Two bevel pinions at the root of a robot thumb each need a bearing for their free front end, and the only firm thing nearby is the 5 mm shaft on which the driven wheel swings. The pinion's axis crosses that shaft at right angles; from the crossing, its 2.98 mm nose begins at 2.6 mm, with a 0.2 mm chamfer, and its teeth at 6.4 mm in one place and 10.3 mm in the other. Along the shaft a shoulder stands 2.45 mm from the crossing on one side, and the end of the shaft's own bush 2.5 mm from it on the other. The nose presses with up to about 200 N and turns at up to 680 rpm, greased, in a dry room. One shape should serve both places: 600 a year.

The block hangs on the 5 mm shaft and lets the pinion's nose turn in it. Made of phosphor bronze, it is the bearing itself and needs no bushes. Behind its chamfer the nose has 3.45 mm of length in it, so 200 N gives 200 / (3 x 3.45) = 19 N/mm².

The nearer teeth set its reach of 6.25 mm, 0.15 mm short of them; in the other place there is room to spare. The shoulder and the bush set the thickness of 4.8 mm, with 0.05 mm of play at the one and 0.1 mm at the other.

The outline is a rounded bar of 10 x 7.5 mm, so each piece is simply sawn off drawn stock, a little too long, and faced on both sides to 4.8 mm; a saw cut alone is too coarse for 0.05 mm of play. The two bores, 5.02 mm and 3 mm, are reamed in one jig, because their axes must meet for the bevel gears to run true. The smaller bore opens into the larger.

The part in FreeCAD (millimetres):

```python
"""Root nose block."""

import FreeCAD as App
import Part
from FreeCAD import Vector

X = Vector(1, 0, 0)
Z = Vector(0, 0, 1)
GROUND_PLAY = 0.02
LEAD_IN = 0.2

ROOT_BUSH_D = 5
BEND_BEVEL_TOE = 6.4  # where the pinion's teeth start, from the apex


class Nose:
    """A pinion's front journal, and the block that rests it on the wheel's own shaft."""

    def __init__(self, d, shaft, eye, half):
        self.d = d
        self.shaft = shaft
        self.eye = eye
        self.half = half


ROOT_NOSE = Nose(3, ROOT_BUSH_D, 3.75, 2.4)
NOSE_GAP = 0.15


def bore(part, d, start, way, depth, lead=0.0):
    """A round hole, with a lead-in or countersink of that width at its mouth."""
    part = part.cut(Part.makeCylinder(d / 2, depth, start, way))
    if lead:
        part = part.cut(Part.makeCone(d / 2 + lead, d / 2, lead, start, way))
    return part


def nose_bar(nose, toe):
    """Middle, width, height and corner radius of the drawn bar that a nose block is sawn from."""
    reach = toe - NOSE_GAP
    return (reach - nose.eye) / 2, reach + nose.eye, 2 * nose.eye, 0.8 * nose.eye


def nose_block(nose, toe):
    middle, width, height, radius = nose_bar(nose, toe)
    part = Part.makeBox(width, height, 2 * nose.half,
                        Vector(middle - width / 2, -height / 2, -nose.half))
    corners = [e for e in part.Edges if e.BoundBox.ZLength > nose.half]
    part = part.makeFillet(radius, corners)

    reach = toe - NOSE_GAP
    part = bore(part, nose.shaft + GROUND_PLAY, Z * nose.half, -Z, 2 * nose.half,
                LEAD_IN - GROUND_PLAY / 2)
    part = bore(part, nose.d, X * reach, -X, reach - nose.shaft / 3)
    return part.removeSplitter()


result = nose_block(ROOT_NOSE, BEND_BEVEL_TOE)
Part.show(result)
```
